- Keeps a transformer coil from shifting and rattling on its core limb.
- The gap to fill lies between the flat face of the limb and the coil's inner tube. It is 4 mm nominal but varies from 3.7 to 4.6 mm, and runs 326 mm from top to bottom.
- There are four places on each limb: 25 mm either side of the centre line, front and rear.
- Access is from above only, after the coil has been lowered on.
- It has to stay in place until the varnish sets, and afterwards under 120 Hz vibration at up to 220 °C.
- It must not conduct.
- Three limbs make twelve places: 36,000 places a year.

A gap that varies by 0.9 mm can't be filled by a plain strip. Two identical tapered pieces, laid point to point, adjust to it. One is taped to the limb with its point up; the other is driven down over it and cut off flush if it stands proud.

Each wedge is 263 mm long and 20 mm wide, and grows from 1 mm at the point to 3.63 mm. Lapped by 200 mm, a pair is 4 mm thick and 326 mm long. The taper is 1 in 100, so driving 60 mm further adds 0.6 mm and stopping 30 mm short takes off 0.3 mm, which covers the range. The thick end still passes the narrowest gap. So shallow a taper holds by friction.

Pultruded glass strip stands the heat and has its fibres along the piece, the way it is driven. It comes 4 mm thick, so only the taper has to be routed.

The model, in build123d:

```python
"""Coil wedge. One of a folding pair between limb and former; its flat back is y = 0, and its point z = 0."""

from build123d import *

FORMER_H = 326
WEDGE_W = 20
WEDGE_T = 4
WEDGE_TIP = 1
WEDGE_LAP = 200
WEDGE_L, WEDGE_SLOPE = (FORMER_H + WEDGE_LAP) / 2, (WEDGE_T - 2 * WEDGE_TIP) / WEDGE_LAP

with BuildPart() as wedge:
    with BuildSketch(Plane.YZ):
        Polygon((0, 0), (WEDGE_TIP, 0), (WEDGE_TIP + WEDGE_SLOPE * WEDGE_L, WEDGE_L), (0, WEDGE_L), align=None)
    extrude(amount=WEDGE_W / 2, both=True)

result = wedge.part
```
